Each side float of our boat hangs on a single outrigger that the user pulls out for transport. You are designing the outrigger; 300 a year.

All positions are from the boat's centreline. A fixed coupler, 25.2 mm bore, has its mouth at 344 mm; inside it, another tube ends at 300 mm. An M6 lock screw crosses the coupler vertically at 315 mm, right through. The float's inboard wall stands at 420 mm, with a 25.5 mm hole and a collar of 25.4 mm bore. A 2 mm web inside the float, also bored 25.4 mm, is centred at 577 mm. The outboard wall's inner face is at 608 mm. The outer end gets a stock plug with a 3 mm head.

With the float pushed right under, it lifts with 85 N at 515 mm. The water is brackish, and the sliding end is handled wet and gritty.

Bending is greatest at the coupler's mouth: 85 N × 171 mm = 14.5 N m. A 25 x 1 mm tube has a section modulus of 435 mm³, so it sees 33 MPa, low for 6061-T6. A thicker wall would only add weight.

Stock tube of 25 mm slides in the coupler with 0.2 mm of play and needs no turning, so the part is sawn, drilled, deburred and anodised against brackish water. It is 284 mm long. It starts at 301 mm, 1 mm clear of the fixed tube, which leaves 43 mm in the coupler, and ends at 585 mm, 7 mm past the web, with room for the plug's head.

The lock screw's hole is 6.2 mm, through both walls, 14 mm from the inner end. It cuts the top and bottom of the tube, where bending is worst, but at that depth in the coupler the moment has fallen to about a third.

Left as sawn and drilled, the ends and the lock screw's hole would have sharp edges, which can cut a wet hand and score the coupler's bore. So both ends, inside and out, and the hole's outer edges are broken by 0.3 mm, ahead of anodising. Of the 1 mm wall, that leaves 0.4 mm flat at the ends, enough to seat the plug's head, and 0.7 mm in the hole for the screw to bear on.

The part in build123d (millimetres):

```python
"""Float tube. z runs outboard from its inner end, which lies 301 mm from the boat's centreline; x is vertical."""

from build123d import *

ON_BASE = (Align.CENTER, Align.CENTER, Align.MIN)
CROSS_D = 25
CROSS_WALL = 1
CROSS_HALF = 300
FLOAT_TUBE_L = 284
COUPLER_X = 272
COUPLER_RING = (33, 53)
LOCK_HOLE = 6.2
LOCK_X = COUPLER_X + sum(COUPLER_RING) / 2
EDGE_BREAK = 0.3  # on cut edges that a hand or the coupler meets, ahead of anodising


def rod(d, low, high, at=((0, 0),), plane=Plane.XY, mode=Mode.ADD):
    """Round bosses on the piece being built, along the plane's normal."""
    with Locations(*[plane.location * Pos(x, y, low) for x, y in at]):
        Cylinder(d / 2, high - low, align=ON_BASE, mode=mode)


def bore(d, low, high, at=((0, 0),), plane=Plane.XY):
    rod(d, low, high, at, plane, Mode.SUBTRACT)


def tube(d, wall, length):
    with BuildPart() as piece:
        rod(d, 0, length)
        bore(d - 2 * wall, 0, length)
    return piece.part


FLOAT_TUBE_X = CROSS_HALF + 1

with BuildPart() as piece:
    add(Rot(0, 0, 90) * tube(CROSS_D, CROSS_WALL, FLOAT_TUBE_L))  # turned, so that the round faces' seams lie clear of the hole
    chamfer(piece.edges().filter_by(GeomType.CIRCLE), EDGE_BREAK)  # both ends, inside and out
    bore(LOCK_HOLE, -CROSS_D, CROSS_D, [(0, LOCK_X - FLOAT_TUBE_X)], Plane.YZ)
    # the hole's outer edges, top and bottom, lie beyond the middle of the wall
    chamfer(piece.edges().filter_by(lambda e: abs(e.center().X) > (CROSS_D - CROSS_WALL) / 2), EDGE_BREAK)

result = piece.part
```
